We need the front cross wall of a welded vehicle chassis. It carries the pivot on which the front caster beam rocks.

Datum: vehicle centre, floor at z = 0, front at -x.
- Two girders, 10 mm thick with inner faces at y = ±130, end against its rear at x = -322.
- Two more upright plates end there too, at y = 20 to 35 and y = -38 to -28, up to z = 190. They hold the lift drive.
- The chassis floor's top is at z = 30. The floor is 5 mm thick and has two slots for this wall's tabs, 40.4 × 10.4 mm, centred at y = ±70. The body cover's underside comes down to z = 195.
- The pivot axle lies along x at y = 0, z = 90. It has a 30 mm spigot, 8 mm long, and a 64 mm flange with four M5 screws on a 48 mm circle.

The beam loads the axle with up to 4.0 kN vertically at x = -370. Indoor use, painted with the chassis. 200 a year.

The axle's load acts well ahead of the wall, so this plate mainly has to resist being bent forward and back. I cut it from 10 mm S355 by laser and weld it in. The beam's plane is then 38 mm ahead of the front face, and 4.0 kN gives 152 N m. Beside the 30 mm bore the middle web has 74 × 10 mm left, or 1,233 mm³: 123 MPa even if one section took it all.

The web is 104 mm wide, so both lift-drive plates land on solid metal and stiffen it from behind. Two windows of 63 × 115 mm on either side save about 1.1 kg. They leave 25 mm posts for the girders' welds.

The plate is 280 mm wide, flush with the girders' outer faces, and stops at z = 190, 5 mm under the cover. Two 40 mm tabs place it on the floor. The M5 threads are in the plate itself.

Laser and welding don't hold the pivot's bore closely enough for the spigot, which is turned to 29.95 mm. I cut the bore 2 mm small and bore it to 30 mm after welding. The axle enters from the front with only 0.05 mm of play, so the bore's 0.5 mm chamfer is on the front mouth: on the rear face it would leave the spigot a sharp edge to enter by.

The model, in CadQuery:

```python
"""Bulkhead, drawn flat: x is the vehicle's y, y is its z, and z runs rearward from the front face at the vehicle's x = -332."""

import cadquery as cq

FLOOR_Z = 25
FLOOR_T = 5
FLOOR_TOP = FLOOR_Z + FLOOR_T
MID = 10
TAB = (40, 4)
GIRDER_Y = 130
GIRDER_OUT = GIRDER_Y + MID
BULKHEAD_TABS = (-70, 70)
BULKHEAD_TOP = 190
SHAFT_D = 30
STUB_BOLT_R = 24
BEAM_Z = 90


def lead_in(plate):
    """Chamfers the front mouths of a plate's bores, where the axle enters."""
    return plate.faces("<Z").edges("%CIRCLE").chamfer(0.5)


def tabs(places):
    """Tabs under a plate's lower edge, which stand in the floor's slots."""
    return (
        cq.Workplane("XY")
        .pushPoints([(u, FLOOR_TOP - TAB[1] / 2) for u in places])
        .rect(*TAB)
        .extrude(MID)
    )


def window(u0, u1, v0, v1, r=15):
    return (
        cq.Workplane("XY", origin=((u0 + u1) / 2, (v0 + v1) / 2, 0))
        .rect(u1 - u0, v1 - v0)
        .extrude(MID)
        .edges("|Z")
        .fillet(r)
    )


stub_seat = cq.Workplane("XY", origin=(0, BEAM_Z, 0))
shaft_bore = stub_seat.circle(SHAFT_D / 2).extrude(MID)
stub_bolts = stub_seat.polarArray(STUB_BOLT_R, 45, 360, 4).circle(5 / 2).extrude(MID)

plate = (
    cq.Workplane("XY", origin=(0, FLOOR_TOP, 0))
    .box(2 * GIRDER_OUT, BULKHEAD_TOP - FLOOR_TOP, MID, centered=(True, False, False))
    .union(tabs(BULKHEAD_TABS))
    .cut(shaft_bore)
)

result = (
    lead_in(plate)
    .cut(stub_bolts)
    .cut(window(-115, -52, 50, 165))
    .cut(window(52, 115, 50, 165))
)
```
